The open top of a switch's moulded body, 28.6 x 14.2 mm with bevelled corners, needs a lid that closes it round a moving lever. A U-shaped bracket, 19.4 mm long and 16.1 mm wide outside, comes down over the lid and clamps it; the flat underside of its top is 13.7 mm wide between the bends. The lever's stem, 4.8 mm thick, passes through and swings 15° each way along the body, about a pivot 8.2 mm above the lid's upper face. Live metal moves about 2 mm below the lid, so it must lie flat and stay in place without fastenings of its own. Annual quantity: 500,000.

A flat steel sheet, 0.6 mm thick, is enough because the bracket backs its middle; only the last 4.6 mm at each end stand free. One stroke of a compound die cuts outline and slot together, and zinc plating protects it.

The bracket itself locates the lid. Each long side has a notch 19.7 mm long for the 19.4 mm flanges, leaving 0.15 mm at each end. Between the notches the sheet is 13.7 mm wide, so it ends where the bracket's inner bends begin and lies flat. Elsewhere it is 15.2 mm wide and overlaps the body by 0.5 mm a side.

The slot is 12.8 x 6.0 mm. At the lid's underside the thrown stem reaches 8.8 x tan 15° + 2.4 / cos 15° = 4.8 mm from the centre, against 6.4 mm of slot, so the lid never acts as the lever's stop. Outline corners are rounded, except the four where the notches open into the long sides, which are square.

The part in FreeCAD (millimetres):

```python
"""Cover plate."""

import FreeCAD as App
import Part
from FreeCAD import Vector

BASE_L = 28.6
BEVEL = 2.7
PLATE_T, PLATE_W, PLATE_R, NOTCH_L = 0.6, 15.2, 2.5, 19.7
SLOT_L, SLOT_W = 12.8, 6.0
BRACKET_T = 0.8
BRACKET_W = 16.1
BRACKET_R = 0.4
CORNER_R = 0.3  # of stamped outlines
BRACKET_FLAT = BRACKET_W - 2 * (BRACKET_T + BRACKET_R)


def vertical_edges(shape):
    """The edges of a shape that run along Z."""
    return [e for e in shape.Edges if abs(e.tangentAt(e.FirstParameter).z) > 0.99]


def centred_box(length, width, thickness, y=0):
    """A box on the XY plane, centred on (0, y)."""
    return Part.makeBox(
        length, width, thickness, Vector(-length / 2, y - width / 2, 0)
    )


def bevelled(length, width, thickness, bevel, radius):
    """A rectangular plate with bevelled, rounded corners."""
    body = centred_box(length, width, thickness)
    body = body.makeChamfer(bevel, vertical_edges(body))
    return body.makeFillet(radius, vertical_edges(body))


def slot(length, width, thickness):
    """A round-ended slot along X, length over the ends."""
    r = width / 2
    x = length / 2 - r
    outline = Part.Wire([
        Part.LineSegment(Vector(-x, -r, 0), Vector(x, -r, 0)).toShape(),
        Part.Arc(Vector(x, -r, 0), Vector(x + r, 0, 0), Vector(x, r, 0)).toShape(),
        Part.LineSegment(Vector(x, r, 0), Vector(-x, r, 0)).toShape(),
        Part.Arc(Vector(-x, r, 0), Vector(-x - r, 0, 0), Vector(-x, -r, 0)).toShape(),
    ])
    return Part.Face(outline).extrude(Vector(0, 0, thickness))


# The bracket's flanges lie in these notches and locate the plate
notches = []
for y in (-BRACKET_W / 2, BRACKET_W / 2):
    notch = centred_box(NOTCH_L, BRACKET_W - BRACKET_FLAT, PLATE_T, y)
    notches.append(notch.makeFillet(CORNER_R, vertical_edges(notch)))

plate = bevelled(BASE_L, PLATE_W, PLATE_T, BEVEL, PLATE_R)
for notch in notches:
    plate = plate.cut(notch)
plate = plate.cut(slot(SLOT_L, SLOT_W, PLATE_T))

result = plate
Part.show(result)
```
